Two motor pumps and a valve block go into a machine bed as one unit, and this part carries them. 120 a year.

The bed has four bosses, 36 mm across and tapped M10, at the corners of a 420 x 480 mm rectangle. Take the first boss as zero, x along the 420. Feet to be held from above:
- oil pump, 19 kg, 9 mm holes: x 225 and 325, y 322.5 and 447.5
- coolant pump, 8 kg, 6.6 mm holes: x 235 and 315, y 25 and 125
- valve block, 5 kg, 9 mm holes: x 13 and 137, y 215

Two cable-tie mounts need M5 at (38, 455) and (187, 262), and a cable clip needs M4 at (152, 275). The loaded unit slides in along y through an opening from x = -23 to 443. Nobody can get a spanner underneath once it is in. The room is oily.

With no access from below, every foot must screw into the part itself. A flat plate does that: S235, 7.94 mm thick, laser cut, then drilled and tapped. It is thick enough for about 7 mm of thread under the pump feet, and needs no nuts.

It measures 450 x 510 mm, 15 mm beyond the boss centres all round. That leaves 8 mm on each side in the 466 mm opening. The corners have a 10 mm radius.

Stiffness is no problem. If all 32 kg stood in the middle of the 480 mm span, the moment would be 38 N m, the stress about 8 MPa and the sag about 0.2 mm, so I add no ribs or folds.

Four 11 mm holes take M10 screws into the bosses. The pumps get four M8 and four M6 threads, the valve block two M8, and the cable holders their M5 and M4.

The part in CadQuery (millimetres):

```python
"""Pump plate, drawn where it lies in the machine: the first boss, the brief's zero, is at x 1215, y -205, and the plate's underside at z 134."""

import cadquery as cq

THICK_PLATE = 7.94
PUMP_PLATE_X, PUMP_PLATE_Y, PUMP_PLATE_Z = (1200, 1650), (-220, 290), (134, 134 + THICK_PLATE)
OIL_PUMP, COOLANT_PUMP = (1390, 180), (1570, -130)      # the motors' shoulders
VALVE_BLOCK = (1290, 10)


def inset(span, by):
    return span[0] + by, span[1] - by


def both(half):
    return -half, half


def corners(u, v, by):
    return [(a, b) for a in inset(u, by) for b in inset(v, by)]


PUMP_PLATE_SCREWS = corners(PUMP_PLATE_X, PUMP_PLATE_Y, 15)
OIL_PUMP_SCREWS = [(OIL_PUMP[0] + x, OIL_PUMP[1] + y) for y in both(62.5) for x in (50, 150)]      # IEC 80 feet
COOLANT_PUMP_SCREWS = [(COOLANT_PUMP[0] - x, COOLANT_PUMP[1] + y) for y in both(50) for x in (40, 120)]      # IEC 63 feet
VALVE_BLOCK_SCREWS = [(VALVE_BLOCK[0] + x, VALVE_BLOCK[1]) for x in both(62)]
TIE_MOUNT_SCREWS = [(1240 + 13, 250), (1402, 70 - 13)]
CLIP_SCREWS = [(1378 - 11, 70)]

result = (
    cq.Workplane("XY", origin=(PUMP_PLATE_X[0], PUMP_PLATE_Y[0], PUMP_PLATE_Z[0]))
    .box(PUMP_PLATE_X[1] - PUMP_PLATE_X[0], PUMP_PLATE_Y[1] - PUMP_PLATE_Y[0], THICK_PLATE, centered=False)
    .edges("|Z").fillet(10)
    .faces(">Z").workplane(origin=(0, 0, 0))
    .pushPoints(PUMP_PLATE_SCREWS).hole(11)      # clearance for M10
    # the tapped holes go through the plate
    .pushPoints(OIL_PUMP_SCREWS + VALVE_BLOCK_SCREWS).hole(8)
    .pushPoints(COOLANT_PUMP_SCREWS).hole(6)
    .pushPoints(TIE_MOUNT_SCREWS).hole(5)
    .pushPoints(CLIP_SCREWS).hole(4)
)
```
